This is the sheet from which we stack a 32 mm long stator for a 200 W servo motor, 64 sheets to a motor and 1,280,000 a year.

All sizes are from the shaft axis. The eight-pole rotor is 28 mm across, needs an air gap of 0.5 mm, and gives up to 0.9 T in it at 200 Hz. An aluminium housing bored to 54 mm is shrunk on hot, and must still grip when both run 70 K warmer. Peak torque is 1.91 N m. An M3 set screw enters from the top as a safeguard, its tip at 25.9 mm.

Each of twelve coils has 124 turns of 0.28 mm wire, wound in place by a needle that needs 1.1 mm between 0.25 mm films. An insulator at each end has three pegs of 1.58 mm, at radius 24.6 mm and angles of 30, 150 and 270 degrees. The sheets must reach assembly as a pack that can be handled.

M400-50A electrical steel, 0.5 mm thick, limits losses at 200 Hz. Over a million sheets a year call for a progressive die. It half-shears six 1.5 mm pegs into 63 of the 64 sheets, and these press into the next, so the pack holds together. With pegs in all 64, each pack would lock to the next one in the die. So a punch comes in at every 64th sheet and pierces the six places right through at 1.5 mm: this end sheet takes its neighbour's 0.3 mm pegs within its own 0.5 mm, and has none itself. The program builds both sheets; its result is the one with pegs.

The bore is 29 mm, for the 0.5 mm gap. One tooth pitch there is 7.6 mm, so 0.9 T in the gap becomes 0.9 × 7.6 / 4.4 = 1.55 T in a 4.4 mm tooth, short of saturation. The slot mouth is 1.8 mm; with film on both sides, 1.3 mm stays open for the needle. 

The outside is 54.09 mm. Aluminium outgrows steel by about 0.04 mm over 70 K, which leaves 0.05 mm of grip.

Three notches, 3.1 mm wide, take the set screw and two weld seams. They, the pegs and the 1.5 mm insulator holes all lie behind teeth, where the yoke is deepest. Behind the slots it is 3.3 mm.

The part in build123d (millimetres):

```python
"""Stator lamination."""

from math import cos, pi, radians, sin, tan
from build123d import *

SHEET = 0.5
INTERLOCK_D, INTERLOCK_H, INTERLOCK_TIGHT = 1.5, 0.3, 0.02  # half-sheared pegs, by which the die stacks the sheets into packs
STATOR_LOCKS = 6
STATOR_LOCK_R = 24.6
TEETH, STATOR_OD, STATOR_BORE, STATOR_TIGHT = 12, 54, 29, 0.09  # 0.05 of the shrink fit is left at full heat
NOTCHES = 3
STACK_NOTCH_W = 3.1
STACK_NOTCH_Y = 25.9
TOOTH_W, SHOE_Y, YOKE_Y, SLOT_MOUTH = 4.4, 15.8, 23, 1.8
PEGS = 3
PEG_HOLE = 1.5


def slope(degrees):
    return tan(radians(degrees))


def outline(corners):
    """A sketch through corners (x, y) or (x, y, radius)."""
    with BuildSketch(mode=Mode.PRIVATE) as sketch:
        with BuildLine():
            Polyline([c[:2] for c in corners], close=True)
        make_face()
        for radius in {c[2] for c in corners if len(c) > 2 and c[2]}:
            spots = [Vector(*c[:2]) for c in corners if c[2:] == (radius,)]
            fillet([v for v in sketch.vertices() if any((Vector(v) - s).length < 1e-4 for s in spots)], radius)
    face = sketch.sketch_local.face()
    return face if face.normal_at().Z > 0 else -face


def around(corners, count):
    """The corners, repeated evenly round the origin."""
    turns = [2 * pi * k / count for k in range(count)]
    return [(x * cos(a) - y * sin(a), x * sin(a) + y * cos(a), *r) for a in turns for x, y, *r in corners]


def rod(d, length, at, along=(0, 0, 1), draft=0):
    """A cylinder, or with draft a cone that narrows, from a point along a direction."""
    plane = Plane(at, z_dir=along)
    return Solid.make_cone(d / 2, d / 2 - length * slope(draft), length, plane) if draft else Solid.make_cylinder(d / 2, length, plane)


def rectangle(u, v, width, height, radius=0):
    return [(u + su * width / 2, v + sv * height / 2, radius) for su, sv in ((-1, -1), (1, -1), (1, 1), (-1, 1))]


def spaced(radius, count, start):
    """Points on a circle, the first at this angle."""
    return around([(radius * cos(radians(start)), radius * sin(radians(start)))], count)


def lamination(face, interlocks):
    """One sheet; its pegs press into the pits of the next."""
    with BuildPart() as part:
        extrude(face, SHEET)
        add([rod(INTERLOCK_D + INTERLOCK_TIGHT, INTERLOCK_H, (x, y, SHEET)) for x, y in interlocks])
        add([rod(INTERLOCK_D, INTERLOCK_H, (x, y, 0)) for x, y in interlocks], mode=Mode.SUBTRACT)
    return part.part


def end_lamination(face, interlocks):
    """The sheet that ends a pack; its holes take the next one's pegs, and it has none of its own."""
    with BuildPart() as part:
        extrude(face, SHEET)
        add([rod(INTERLOCK_D, SHEET, (x, y, 0)) for x, y in interlocks], mode=Mode.SUBTRACT)
    return part.part


HALF_SLOT = slope(180 / TEETH)


def across_slot(corners):
    """The same corners on the next tooth, in the opposite order."""
    a = radians(360 / TEETH)
    return [(-x * cos(a) + y * sin(a), x * sin(a) + y * cos(a), *r) for x, y, *r in corners[::-1]]


def off_slot_middle(y, width):
    """The x that leaves a lane of this width down the middle of the slot."""
    return y * HALF_SLOT - width / 2 / cos(pi / TEETH)


def slot_corners():
    """The slot beside the tooth that lies along y; its mouth runs on into the bore."""
    t = TOOTH_W / 2
    mouth = [(off_slot_middle(y, SLOT_MOUTH), y) for y in (SHOE_Y - 3, SHOE_Y)]
    flank = [mouth[0], (*mouth[1], 0.25), (t, SHOE_Y, 0.25), (t, YOKE_Y, 0.25)]
    return flank + [(YOKE_Y * HALF_SLOT, YOKE_Y, 1)] + across_slot(flank)


STACK_NOTCH = rectangle(0, STACK_NOTCH_Y + 0.8, STACK_NOTCH_W, 1.6, 0.25)
STATOR_INTERLOCKS, STATOR_PEGS = spaced(STATOR_LOCK_R, STATOR_LOCKS, 0), spaced(STATOR_LOCK_R, PEGS, -90)  # each behind a tooth

with BuildSketch() as sketch:
    Circle((STATOR_OD + STATOR_TIGHT) / 2)
    Circle(STATOR_BORE / 2, mode=Mode.SUBTRACT)
    slot = outline(slot_corners())
    add([slot.rotate(Axis.Z, 360 / TEETH * k) for k in range(TEETH)], mode=Mode.SUBTRACT)
    add([outline(STACK_NOTCH).rotate(Axis.Z, 360 / NOTCHES * k) for k in range(NOTCHES)], mode=Mode.SUBTRACT)
    with Locations(*STATOR_PEGS):
        Circle(PEG_HOLE / 2, mode=Mode.SUBTRACT)

end_sheet = end_lamination(sketch.sketch.face(), STATOR_INTERLOCKS)  # every 64th, at the end that the pegs point to
result = lamination(sketch.sketch.face(), STATOR_INTERLOCKS)  # the other 63
```
